The minus leads of two solar strings and a battery plug into an outdoor inverter from below, at up to 1,100 V and 16.7 A, through three of these, 300,000 a year; each must hold its plug against 90 N, keep water out, and be safe to touch when unplugged and live. The standard 4 mm plug has a mouth of 9.7 × 5 mm, a bore of 8.1 × 23 mm, a 4 mm pin, and two latch eyes 2.4 × 4.8 mm and 7 mm deep, centred 7.3 mm off the axis; a 7.5 × 1.2 mm O-ring seals in its mouth. The case wall is 2 mm thick with a 12.3 mm hole, a gasket squeezed to 1.2 mm outside and an M12 × 1.5 nut inside, the slit contact, 5.4 mm thick with a 7 × 6 mm collar, enters from inside, and the next socket's axis is 30.6 mm away.

The latch decides the material. Each arm is 1.4 mm thick and bends about 0.7 mm at its barb, 7.5 mm from the root: 1.5 × 1.4 × 0.7 / 7.5² = 2.6% strain. Plain PA6 takes that; a glass-filled grade breaks at about 3%. I mould the socket lying in the parting, with slides for the bore.

The arms are 4 mm wide and bite 0.7 mm behind the eyes, so 90 N presses on the barbs with 90 / (2 × 4 × 0.7) = 16 MPa. The eyes' edges pull 0.8 mm outside the arms' middle, and so bend them too: 45 / (4 × 1.4) + 6 × 45 × 0.8 / (4 × 1.4²) = 8 + 28 = 36 MPa. Moist PA6 yields at about 45 MPa, so they don't yield, with little to spare. But its stiffness is only about 1,000 MPa, and the same pull would swing the barbs inward by 45 × 0.8 × 7.5² / (2 × 1,000 × 4 × 1.4³ / 12) = 1.1 mm, more than their bite: only friction on their square faces keeps them in the eyes. So the 90 N is still open. Moist sockets from the first shots must be pulled in a plug before the series starts; if they slip, the arms must grow thicker toward the root, where the eyes leave 0.8 mm of room inside them.

An 8 mm barrel enters the plug's bore. At its root a 9.2 mm step carries the O-ring in a groove 7.8 mm across. The gap to the mouth is (9.7 − 7.8) / 2 = 0.95 mm, a squeeze of 21%.

The contact ends 4.5 mm inside the tip, behind a hole only 4.4 mm wide, so no finger reaches it. Round it the bore leaves at least 0.15 mm for the slit halves to spread. Its draft is only 0.25°, with the core polished lengthwise so that it still draws. So the bore is 6.05 mm wide where the collar's 6.8 mm seat ends, and leaves a ledge of nearly 0.4 mm to stop the collar, whose chamfered end, 6.6 mm across, meets nearly 0.3 mm of it. A draft of 0.6° would widen the bore to 6.5 mm there and leave a ledge of only 0.13 mm: pressed in hard, the contact would slip on by 0.5 mm, up to the lip.

The 18.8 mm body covers the gasket and is cored to avoid thick lumps.

The model, in CadQuery, still with arms not thickened toward the root:

```python
"""Minus socket. PV female, 4 mm solar connector, panel kind: it takes the male plug of a minus lead.

z = 0 is the body's face on the gasket; z runs out of the case, which is downward in use.
"""

from math import radians, tan
import cadquery as cq

DRAFT, BORE_DRAFT = 0.5, 0.25  # of mouldings: walls, and the long bore, which must leave a ledge for the contact's collar
ROOT_R = 0.6  # inside corners of mouldings
PV_BODY_D, PV_BODY_L, PV_THREAD, PV_THREAD_L, PV_TAIL_D, PV_TAIL_L = 18.8, 11.2, 12, 10, 9.6, 16
PV_BARREL_D = 8
PV_BARREL_L = 22.5
PV_STEP_D = 9.2
PV_STEP_L = 4.5
PV_GROOVE = (7.8, 1.7)
PV_ARM_X = 7.65
PV_ARM = (1.4, 4, 10.5)
PIT = (3, 3.4, 0.8)
PIT_PITCH = 5
PIT_DEPTH = 3
PV_BARB = 0.8
PV_BARB_L = 3
PV_ARM_TIP = 0.5
PV_CORING, PV_CORING_Y, PV_LIP_L, PV_SIDE_CORE, PV_SIDE_CORE_Y = (6, 2.2), 6.1, 4, (2.8, 7.2, 1), 3
PIN_D, PIN_SEAT_D, PIN_SEAT_L, PIN_BODY_D = 4, 6.8, 6, 5.4  # contacts and their press seat
PV_SHOULDER = PIN_SEAT_L - PV_TAIL_L  # where the contact's collar stops
HOLE_PLAY = 0.3
SOCKET_WALL = 2.2


def lean(height, angle=DRAFT):
    """How far a drafted wall leans over its height."""
    return height * tan(radians(angle))


def round_piece(*points):
    """A round piece from its half section, as (radius, z)."""
    return cq.Workplane("XZ").polyline(points).close().revolve(360, (0, 0, 0), (0, 1, 0))


def cored_hole(diameter, depth, z):
    """A drafted hole upward from this height. The diameter is that of its far end."""
    return cq.Solid.makeCone(diameter / 2 + lean(depth, BORE_DRAFT), diameter / 2, depth, cq.Vector(0, 0, z), cq.Vector(0, 0, 1))


def circles(*places):
    """Picks the round edges at these places, each a (height, diameter)."""
    return lambda e: e.geomType() == "CIRCLE" and any(
        abs(e.arcCenter().z - z) < 0.01 and abs(2 * e.radius() - diameter) < 0.01 for z, diameter in places
    )


def side_cores(points, size, depth):
    """Drafted cores with rounded corners, from the front of the body inward."""
    width, height, corner = size
    return (
        cq.Workplane("XZ", origin=(0, -PV_BODY_D / 2, PV_BODY_L / 2))
        .pushPoints(points)
        .rect(width - 2 * corner, height - 2 * corner)
        .offset2D(corner)
        .extrude(-depth, taper=2 * DRAFT)
        .faces(">Y")
        .edges()
        .fillet(ROOT_R)
    )


def grip_pits():
    half = PIT_PITCH / 2
    return side_cores([(x, z) for x in (-half, half) for z in (-half, half)], PIT, PIT_DEPTH)


def pv_body():
    """Body, M12 neck, tail and the seat of the contact."""
    body = round_piece(
        (PIN_SEAT_D / 2, -PV_TAIL_L), (PV_TAIL_D / 2, -PV_TAIL_L), (PV_TAIL_D / 2, -PV_THREAD_L - 1), (PV_THREAD / 2, -PV_THREAD_L),
        (PV_THREAD / 2, 0), (PV_BODY_D / 2, 0), (PV_BODY_D / 2, PV_BODY_L - 0.5), (PV_BODY_D / 2 - 0.5, PV_BODY_L),
        (0, PV_BODY_L), (0, PV_SHOULDER), (PIN_SEAT_D / 2, PV_SHOULDER),
    )
    # Cored from the front, at -y
    cores = side_cores([(-PV_THREAD / 2, 0), (PV_THREAD / 2, 0)], PV_SIDE_CORE, PV_BODY_D / 2 + PV_SIDE_CORE_Y)
    return (
        body.cut(cores)
        .edges()
        .filter(circles((0, PV_THREAD)))
        .fillet(ROOT_R / 2)
        .cut(grip_pits())
    )


tip, step = PV_BODY_L + PV_BARREL_L, PV_BODY_L + PV_STEP_L
groove = (PV_BODY_L + (PV_STEP_L - PV_GROOVE[1]) / 2, PV_BODY_L + (PV_STEP_L + PV_GROOVE[1]) / 2)
barrel = round_piece(
    (0, PV_BODY_L), (PV_STEP_D / 2, PV_BODY_L), (PV_STEP_D / 2, groove[0]), (PV_GROOVE[0] / 2, groove[0]),
    (PV_GROOVE[0] / 2, groove[1]), (PV_STEP_D / 2, groove[1]), (PV_STEP_D / 2, step), (PV_BARREL_D / 2, step),
    (PV_BARREL_D / 2, tip - 0.6), (PV_BARREL_D / 2 - 0.4, tip), (PIN_D / 2 + 0.6, tip), (PIN_D / 2 + 0.2, tip - 0.6),
    (PIN_D / 2 + 0.2, tip - PV_LIP_L), (0, tip - PV_LIP_L),
)
socket = (
    pv_body()
    .union(barrel)
    .edges()
    .filter(circles((groove[0], PV_GROOVE[0]), (groove[1], PV_GROOVE[0]), (PV_BODY_L, PV_STEP_D), (step, PV_BARREL_D)))
    .fillet(ROOT_R / 3)
    .cut(cored_hole(PIN_BODY_D + HOLE_PLAY, tip - PV_LIP_L - PV_SHOULDER, PV_SHOULDER))
)

# Two latch arms
thick, wide, long = PV_ARM
barb = long - PV_BARB_L
arm = (
    cq.Workplane("XZ", origin=(PV_ARM_X - thick / 2, 0, PV_BODY_L))
    .polyline([(0, 0), (thick, 0), (thick, barb), (thick + PV_BARB, barb), (2 * PV_ARM_TIP, long), (PV_ARM_TIP, long), (0, barb)])
    .close()
    .extrude(wide / 2, both=True)
)
socket = (
    socket.union(arm)
    .union(arm.mirror("YZ", (0, 0, 0)))
    .edges("|Y")
    .filter(lambda e: abs(e.Center().z - PV_BODY_L) < 0.01)
    .fillet(ROOT_R / 2)
)

# Its plain side is cored from the end
coring = (
    cq.Workplane("XY", origin=(0, PV_CORING_Y, PV_BODY_L))
    .slot2D(*PV_CORING)
    .extrude(SOCKET_WALL - PV_BODY_L, taper=2 * DRAFT)
    .faces("<Z")
    .edges()
    .fillet(ROOT_R)
)

result = socket.cut(coring)
```
